- Two of these, inner faces 52 mm apart, carry the rocking shaft of a laboratory shaker. One design serves both ends.
- Datum: top of the steel base, on the centre line.
- Bearing 32 mm outside, 9 mm wide: axis 102 mm up, entering from the inner face.
- A 57 mm square motor passes through, centred 35.2 mm up.
- Tie bars at x ±45.7, 121.5 mm up, with spigots 7.92 mm across and 2.7 mm long, each held by an M5 screw from outside. They take 250 N when the platform hits its stop.
- The platform's underside comes within 13 mm of the tie bars' axes.
- Motor bracket on the outer face, M5: x ±43, 26.2 and 55.2 mm up. Belt pull 200 N.
- Sensor, M3: x ±9.5, 72 mm up.
- Base screws from below, M5: x ±43.
- 3,000 a year.

Both bearings must line up, and that decides the process. A 12 mm aluminium 6061-T6 blank is laser-cut with 1 mm to spare under the feet, then the bearing seat, the two spigot holes and the soles of the feet are milled in one set-up from the inner face. The soles set the bearing's height and hold the plate square, and a laser-cut edge is not true enough for that.

The 12 mm is made up of a 9 mm deep seat and a 3 mm shoulder. The shoulder has a 27 mm hole, so it touches only the bearing's outer ring. The same thickness leaves 3.5 mm each side of the M5 threads that run up into the feet.

An arch 62 mm wide and 66 mm high lets the motor through with 2.5 mm at each side and 2.3 mm above. The legs beside it are 23.7 mm wide. The top corners are rounded to 9 mm about the tie bars, which keeps 4 mm from the tilted platform. Every plate has both the motor and the sensor threads, so one part fits front and rear.

CAD program (OpenSCAD, mm):

```openscad
// Upright. z = 0 is the inner face. y counts from the bench:
// the top of the steel base, the brief's datum, is at y = FLOOR_Z = 34.

$fn = 96;
eps = 0.01;

TRAY_Z = 187;
CARRIER_T = 6;
CARRIER_Z = TRAY_Z - CARRIER_T;
PIVOT_Z = 136;
STOP_ANGLE = 17;  // degrees; here the saddle under the platform, SHEET thick, meets the rubber sleeves (BUFFER_D) on the tie bars, 2 past the greatest tilt
CHASSIS_Z = 24;
CHASSIS_T = 10;
FLOOR_Z = CHASSIS_Z + CHASSIS_T;
UPRIGHT_T = 12;
UPRIGHT_FOOT_X = 43;
ARCH_W = 62;
ARCH_Z = 100;
ARCH_R = 4;
EAR_R = 9;
BEARING_D = 32;
BEARING_W = 9;
BEARING_RELIEF = 27;
SHEET = 4;
SADDLE_H = CARRIER_Z - PIVOT_Z;
SPIGOT_D = 8;
SPIGOT_L = 3;
BUFFER_D = 18;
STOP_ARM = 38;
UPRIGHT_HOLE = [12, 15];  // thread, depth
BREAK = 0.4;
STOP_REACH = SADDLE_H - SHEET - BUFFER_D / 2;
BAR_X = STOP_REACH * sin(STOP_ANGLE) + STOP_ARM * cos(STOP_ANGLE);
BAR_Z = PIVOT_Z + STOP_REACH * cos(STOP_ANGLE) - STOP_ARM * sin(STOP_ANGLE);
BELT_CENTRES = 66.8;
MOTOR_Z = PIVOT_Z - BELT_CENTRES;
PLATE_SCREWS = [for (x = [-43, 43], z = [-9, 20]) [x, z]];
SENSOR_Z = 106;
SENSOR_HOLES = 19;
M5 = 5.5;

// An arch over the motor; y is the height above the bench.
module upright_outline(sole) {
    difference() {
        hull() {
            for (x = [-BAR_X, BAR_X])
                translate([x, BAR_Z]) circle(r = EAR_R);
            translate([-BAR_X - EAR_R, sole])
                square([2 * (BAR_X + EAR_R), BAR_Z - sole]);
        }
        offset(r = ARCH_R)
            square([ARCH_W - 2 * ARCH_R, 2 * ARCH_Z - 2 * ARCH_R], center = true);
    }
}

// A blind tapped hole going down from z = 0.
module tapped_hole(thread, depth, d = 5, drill = 4.2) {
    rotate_extrude()
        polygon([
            [0, eps], [0, -depth - 0.25 * drill], [drill / 2, -depth],
            [drill / 2, -thread], [d / 2, -thread], [d / 2, eps]
        ]);
}

// A through hole with a counterbore from z = 0, its rim broken.
module counterbore_hole(r, bore_r, bore_depth) {
    rotate_extrude()
        polygon([
            [0, eps], [0, -UPRIGHT_T - eps], [r, -UPRIGHT_T - eps],
            [r, -bore_depth], [bore_r, -bore_depth], [bore_r, -BREAK],
            [bore_r + BREAK + eps, eps]
        ]);
}

module through_hole(r) {
    translate([0, 0, -UPRIGHT_T - eps])
        cylinder(r = r, h = UPRIGHT_T + 2 * eps);
}

module upright() {
    difference() {
        translate([0, 0, -UPRIGHT_T])
            linear_extrude(UPRIGHT_T) upright_outline(FLOOR_Z);
        translate([0, PIVOT_Z, 0])
            counterbore_hole(BEARING_RELIEF / 2, BEARING_D / 2, BEARING_W);
        for (x = [-BAR_X, BAR_X])
            translate([x, BAR_Z, 0])
                counterbore_hole(M5 / 2, SPIGOT_D / 2, SPIGOT_L);
        for (p = PLATE_SCREWS)
            translate([p[0], MOTOR_Z + p[1], 0]) through_hole(2.5);
        for (x = [-SENSOR_HOLES / 2, SENSOR_HOLES / 2])
            translate([x, SENSOR_Z, 0]) through_hole(1.5);
        for (x = [-UPRIGHT_FOOT_X, UPRIGHT_FOOT_X])
            translate([x, FLOOR_Z, -UPRIGHT_T / 2])
                rotate([90, 0, 0])
                    tapped_hole(UPRIGHT_HOLE[0], UPRIGHT_HOLE[1]);
    }
}

upright();
```
